Behind each spray nozzle of a window robot sits an ultrasonic mesh disc, 16 mm across and 0.7 thick, between two silicone washers, 16 outside, 9.6 inside and 1.5 thick. This part presses the stack onto the nozzle and keeps water moving over the disc's back. Take z along the disc's axis, in mm. The nozzle's flat seat, 17.4 across, is at z 1.2. In the same plane, two bosses of 4.6 at x ±14.2 take 2.2 mm screws. Each washer should end up 1.25 thick. Two thin wires leave the disc's edge toward +y. Water comes and goes through two silicone hoses, 2.5 inside and 4 outside, that lead away along +z. The pump only circulates, so pressure is low, but the robot hangs at any angle. There are two in a robot: 120,000 a year.

The squeeze must not depend on how hard the screws are driven. The stack measures 1.25 + 0.7 + 1.25 = 3.2 mm, so I put the cap's inner seat at z 4.4 and let rim and ears land on the nozzle at z 1.2. The washers are then squeezed by 17%.

It is an ABS moulding with a pocket of 16.25 mm that centres the disc. Behind it the cap is hollowed 9.6 mm across and only 1.8 mm deep. With the washer's hole that makes about 0.22 ml of water behind the disc, so a small flow renews it quickly.

Two spigots stand 6.4 mm apart, which leaves about 1.7 mm between the hoses where the barbs swell them. Each has a 3 mm neck, a 3.5 mm barb that grips the 2.5 mm bore, a 2.4 mm tip that starts the hose, and a 1 mm hole. The barbs are undercuts, so two slides form them. A notch about 2.6 mm wide on the +y side lets the wires out. The two screw ears are 3 mm thick.

The model, in build123d:

```python
"""Nozzle cap. Clamps the atomiser and holds the water behind it"""

import math
from build123d import *

DRAFT = 1.0
RIB = 1.2
SEAT_Z = 1.2
CAP_SCREW_X = 14.2
ATOMISER_D = 16.0
ATOMISER_T = 0.7
WASHER_SQUEEZED = 1.25
WASHER_ID = 9.6
CAP_SEAT = SEAT_Z + 2 * WASHER_SQUEEZED + ATOMISER_T
CAP_TOP, CAP_EAR_T, BARB_X = CAP_SEAT + 3.4, 3.0, 3.2
SPIGOT_D = 3.0
BARB_D = 3.5
BARB_TIP_D = 2.4
BARB_L = 5.5
SPIGOT_BORE = 1.0
CUT = Mode.SUBTRACT


def level(z):
    return Plane.XY.offset(z)


def slope(degrees):
    return math.tan(math.radians(degrees))


def cones(places, d, z0, z1, draft=DRAFT):
    """Bosses or holes of diameter d at z0 that narrow toward z1."""
    high, way = abs(z1 - z0), (0, 0, math.copysign(1, z1 - z0))
    if not draft:
        return [Solid.make_cylinder(d / 2, high, Plane((x, y, z0), z_dir=way)) for x, y in places]
    return [Solid.make_cone(d / 2, d / 2 - high * slope(draft), high, Plane((x, y, z0), z_dir=way)) for x, y in places]


def cone(d, z0, z1, draft=DRAFT):
    return cones([(0, 0)], d, z0, z1, draft)[0]


def rib(a, b, z0, z1, thick=RIB, draft=0.6):
    """A drafted rib from a to b that is rooted at z0."""
    along = (Vector(*b) - Vector(*a)).normalized()
    across, thin = Vector(-along.Y, along.X), abs(z1 - z0) * slope(draft)
    ends = lambda z, less: Wire.make_polygon([Vector(*p, z) + along * (e * less) + across * (s * (thick / 2 - less)) for p, e, s in ((a, 1, -1), (b, -1, -1), (b, -1, 1), (a, 1, 1))])
    return Solid.make_loft([ends(z0, 0), ends(z1, thin)], ruled=True)


def turned(profile):
    """A solid of revolution about z from (radius, z) corners."""
    return Solid.revolve(Face(Wire.make_polygon([(r, 0, z) for r, z in profile])), 360, Axis.Z)


def spigot():
    """A barbed hose spigot on z = 0; its tip is narrower than the tube's bore."""
    neck = BARB_L / 2
    return turned([(0, -0.5), (SPIGOT_D / 2, -0.5), (SPIGOT_D / 2, neck), (BARB_D / 2, neck), (BARB_D / 2, neck + 0.3), (BARB_TIP_D / 2, BARB_L), (0, BARB_L)])


def lead_notch():
    """The way out for the atomiser's leads."""
    return rib((0, 7), (0, 12), SEAT_Z, CAP_SEAT - 0.8, 2.6, 3)


ears, barbs = [(-CAP_SCREW_X, 0), (CAP_SCREW_X, 0)], [(-BARB_X, 0), (BARB_X, 0)]
with BuildPart() as part:
    add(turned([(0, CAP_TOP), (6.4, CAP_TOP), (6.9, CAP_SEAT + 1.6), (9.7, CAP_SEAT + 1.6), (9.9, SEAT_Z), (0, SEAT_Z)]))
    with BuildSketch(level(SEAT_Z)):
        SlotCenterToCenter(2 * CAP_SCREW_X, 5.4)
    extrude(amount=CAP_EAR_T, taper=DRAFT)
    add([cone(ATOMISER_D + 0.25, SEAT_Z, CAP_SEAT), cone(WASHER_ID, CAP_SEAT, CAP_TOP - 1.6, 3)], mode=CUT)
    add([Location((x, y, CAP_TOP)) * spigot() for x, y in barbs])
    add(cones(barbs, SPIGOT_BORE, CAP_SEAT, CAP_TOP + BARB_L, 0) + cones(ears, 2.5, SEAT_Z, CAP_TOP, 0), mode=CUT)
    add(lead_notch(), mode=CUT)

result = part.part
```
